- One of two identical jaws that hold a sprue of 3 to 10 mm, up to 0.5 kg, while a robot pulls it sideways and then lifts it.
- Datum: the jaw's pivot, a fixed 5 mm pin, 11 mm from the gripper's centre line.
- Drive: a 5 mm cross pin on the centre line, shared by both jaws. It rises from 9.2 to 19.1 mm above the pivots to close them, with 158 N. The rod end that carries it is 5 mm thick.
- Both jaws work in one slot, 16.3 mm wide, and must pass each other there.
- The sprue hangs about 30 to 50 mm below the pivots. The sideways pull runs along the pivot pin.
- Jaws must swing 20° open.
- 600 needed a year.

Both jaws need the same cross pin in a 16.3 mm slot. I make the jaw 16 mm wide but its lever only 5.3 mm, on one side. Turned round, the twin's lever lies on the other side, and the 5 mm rod end fits between them.

The lever is a fork with a 5.1 mm slot, leaning 30° when shut. The pin then works 22 mm from the pivot, and the grip is strongest where it is needed. Each prong is 3.4 mm thick and takes 158 N about 8.5 mm from its root: roughly 130 MPa. In 7075 that leaves a good margin for knocks.

The gripping face runs from 28 to 52 mm below the pivot and stops 0.5 mm short of the centre line. Round grooves across it resist the lift. Five V-grooves, 1.4 mm deep, cross them and leave teeth that bite against the sideways pull. The jaw is milled from both sides, and the face is serrated last.

CAD program (build123d, mm):

```python
"""Gripper jaw. As it stands when shut, about its pivot; its forked lever takes the rod's cross pin."""

import math
from build123d import *

def grid(us, vs):
    return [(u, v) for u in us for v in vs]


def row(first, pitch, count):
    return [first + k * pitch for k in range(count)]


def pair(half, middle=0):
    return [middle - half, middle + half]


def polar(r, degrees, middle=(0, 0)):
    return middle[0] + r * math.cos(math.radians(degrees)), middle[1] + r * math.sin(math.radians(degrees))


PIN_PLAY = 0.03
JAW_X = 11
JAW_W = 16
JAW_L = 52
JAW_FACE = 0.5 - JAW_X
JAW_VEES, JAW_VEE_DEPTH = row(-6, 3, 5), 1.4  # they cross the grooves and leave teeth that bite against the sideways pull
FORK_LEAN, FORK_L, FORK_W, PIN_SLOT = 30, 26, 12, 5.1  # the jaw's forked lever, from upright when shut
WAY = {"x": Vector(1, 0, 0), "y": Vector(0, 1, 0), "z": Vector(0, 0, 1)}
ACROSS = {"x": Plane.YZ, "y": Plane.XZ, "z": Plane.XY}


def outline(corners):
    """A face through corners (u, v) or (u, v, radius)."""
    points, ends, edges = [Vector(c[0], c[1]) for c in corners], [], []
    for k, (corner, p) in enumerate(zip(corners, points)):
        if len(corner) == 2 or not corner[2]:
            ends.append((p, p, None))
            continue
        a, b = (points[k - 1] - p).normalized(), (points[(k + 1) % len(points)] - p).normalized()
        half = math.acos(a.dot(b)) / 2
        leg = corner[2] / math.tan(half)
        ends.append((p + a * leg, p + b * leg, p + (a + b).normalized() * (corner[2] / math.sin(half) - corner[2])))
    for (start, end, crown), following in zip(ends, ends[1:] + ends[:1]):
        if crown is not None:
            edges.append(Edge.make_three_point_arc(start, crown, end))
        if (following[0] - end).length > 1e-6:
            edges.append(Edge.make_line(end, following[0]))
    face = Face(Wire(edges))
    return face if face.normal_at().Z > 0 else -face


def disc(d, at=(0, 0)):
    return Face(Wire.make_circle(d / 2, Plane((*at, 0))))


def beside(path, by):
    """The open path moved to its left, with its radii."""
    points, moved = [Vector(c[0], c[1]) for c in path], []
    ways = [(b - a).normalized() for a, b in zip(points, points[1:])]
    for corner, p, a, b in zip(path, points, ways[:1] + ways, ways + ways[-1:]):
        q = p + Vector(-a.Y - b.Y, a.X + b.X) * (by / (1 + a.dot(b)))
        moved.append((q.X, q.Y, corner[2] - math.copysign(1, a.cross(b).Z) * by if len(corner) > 2 and corner[2] else 0))
    return moved


def slot(a, b, w):
    way = (Vector(*b) - Vector(*a)).normalized() * (w / 2)
    ends = [(a[0] - way.X, a[1] - way.Y), (b[0] + way.X, b[1] + way.Y)]
    return outline([(u, v, w / 2) for u, v, _ in beside(ends, -w / 2) + beside(ends, w / 2)[::-1]])


def pad(sketch, axis, start, end, mode=Mode.ADD):
    """Extrudes one face or several along an axis."""
    faces = [Pos(WAY[axis] * min(start, end)) * (ACROSS[axis] * f) for f in (sketch if isinstance(sketch, list) else [sketch])]
    extrude(faces, abs(end - start), dir=WAY[axis], mode=mode)


def pocket(sketch, axis, start, end):
    pad(sketch, axis, start, end, Mode.SUBTRACT)


def holes(d, points, axis, start, end):
    pocket([disc(d, p) for p in points], axis, start, end)


face, lever = JAW_FACE, 90 + FORK_LEAN
with BuildPart() as p:
    pad(outline([(6, 6, 5.5), (-5.5, 6, 5.5), (-5.5, -22, 6), (face, -28, 1), (face, -JAW_L, 1), (-1, -JAW_L, 3), (6, -20, 20)]), "y", *pair(JAW_W / 2))
    prongs = [(*polar(FORK_W / 2, lever + side, polar(FORK_L, lever)), 2) for side in (-90, 90)]
    pad(outline([(6, -10), (6, 3, 6), *prongs, (-5.5, -2.5, 6), (-5.5, -10)]), "y", 2.7, JAW_W / 2)
    pocket(slot(polar(13.5, lever), polar(FORK_L + 4, lever), PIN_SLOT), "y", *pair(JAW_W / 2))
    holes(6, grid([face - 2.3], row(-33, -5, 4)), "y", *pair(JAW_W / 2))
    pocket([outline([(face + JAW_VEE_DEPTH, y), (face, y + JAW_VEE_DEPTH), (face, y - JAW_VEE_DEPTH)]) for y in JAW_VEES], "z", -JAW_L, -22)
    holes(5 + PIN_PLAY, [(0, 0)], "y", *pair(JAW_W / 2))

result = p.part
```
